A mower's travel motor must be held behind the end of its track frame, and the rear cross member's load led into that frame; one part does both on each side, 600 a year. With x forward and z up from the ground, the frame's inner leg is 4.76 mm thick, ends at x -380, has a cross bulkhead at x -190, a 52 mm window at x -200, z 162, and a 16 mm hole for the end of a bogie pin at x -190, z 97. The motor's axis is at x -465, z 147, with an 82.55 mm pilot and four M12 bolts on a 140 mm circle, the first 25° below the forward direction. The 50.8 mm square cross member ends against the leg at x -300, z 156, and brings up to 300 Nm. The sprocket pulls with 3.05 kN, 85 mm outward of the motor's mounting face, at 350 Nm. The track's tension pulls there too: when a stone is caught, the sprung idler gives way from 5.6 kN and reaches its stop at 9.4 kN. The track wraps round the axis at radius 105. Mud and stones are normal.

The motor hangs beyond the leg's end, so this plate alone takes the sprocket's offset pull. I choose 12.7 mm S355, laser cut and welded flat to the leg.

From the sprocket to the plate's middle is 79 mm. Driving forward with the idler at its stop, the sprocket takes 9.4 + 3.05 = 12.45 kN, which gives 984 Nm. At the leg's end the plate is about 154 mm high, with a section modulus of 4,100 mm³, so it sees about 240 MPa, two thirds of the steel's yield strength of 355 MPa.

The cross member passes through a 51.1 mm square hole and is welded there. The plate is about 19 times as stiff as the leg in bending, (12.7 / 4.76)³, and runs on to x -160, past the bulkhead, so the moment reaches the whole frame and not one spot of thin sheet.

Corners round the motor have 60 mm radii and stay about 12 mm inside the track. The pilot hole has 0.35 mm of play, the bolt holes are 13.5 mm, and the leg's window is repeated.

The plate's lower edge rises to z 120 at its front corner. From a corner at z 110 it would overlap the bogie pin's hole in the leg by 0.9 mm, and a weld bead there would block the pin. From z 120 it passes 7.6 mm clear of the hole, so a 5 mm bead runs along it unbroken and stays 2.6 mm away.

The model, in CadQuery:

```python
"""Motor plate."""

import cadquery as cq

HEAVY = 12.7
BOX, BOX_WALL = 50.8, 3.175
CLEAR = {6: 6.6, 8: 9, 10: 11, 12: 13.5, 16: 16.5}
WHEEL_R = 105
CARCASS = 18
LUG_H = 24
WHEEL_Z = WHEEL_R + CARCASS + LUG_H
SPROCKET_X = -465
FRAME_REAR = -335
FRAME_WINDOWS = [(-200, 162, 52), (-35, 162, 52), (135, 162, 52), (300, 150, 52)]  # x, z, diameter
BOGIE_X = (-190, 115)
MOTOR_PCD = 140
MOTOR_PILOT = 82.55
MOTOR_CLOCK = 70
CROSS_X, CROSS_Z, SEAT_Z = (-300, 205), 156, (110, 210)


def make_member_seat(outline, member, window):
    """Takes the end of a cross member, and carries its moment along the track frame to a bulkhead"""
    seat = (
        cq.Workplane("XZ")
        .center(member, CROSS_Z)
        .rect(BOX + 0.3, BOX + 0.3)
        .extrude(HEAVY / 2, both=True)
        .edges("|Y")
        .fillet(2 * BOX_WALL)
    )
    u, v, diameter = window
    opening = cq.Workplane("XZ").center(u, v).circle(diameter / 2).extrude(HEAVY / 2, both=True)
    return outline.cut(seat).cut(opening)


x, front = SPROCKET_X, BOGIE_X[0] + 30
# The front lower corner is raised by 10, to keep the edge's weld off the bogie pin's hole
points = [
    (x - 84, WHEEL_Z - 82),
    (x + 70, WHEEL_Z - 82),
    (front, SEAT_Z[0] + 10),
    (front, SEAT_Z[1]),
    (FRAME_REAR, SEAT_Z[1]),
    (x + 60, WHEEL_Z + 82),
    (x - 84, WHEEL_Z + 82),
]
outline = (
    cq.Workplane("XZ")
    .polyline(points)
    .close()
    .extrude(HEAVY / 2, both=True)
    .edges("|Y")
    .filter(lambda e: e.Center().x < x + 80)
    .fillet(60)
    .edges("|Y and >X")
    .fillet(10)
)

pilot = cq.Workplane("XZ").center(x, WHEEL_Z).circle((MOTOR_PILOT + 0.35) / 2).extrude(HEAVY / 2, both=True)
bolts = (
    cq.Workplane("XZ")
    .center(x, WHEEL_Z)
    .polarArray(MOTOR_PCD / 2, 45 - MOTOR_CLOCK, 360, 4)
    .circle(CLEAR[12] / 2)
    .extrude(HEAVY / 2, both=True)
)

result = make_member_seat(outline, CROSS_X[0], FRAME_WINDOWS[0]).cut(pilot).cut(bolts)
```
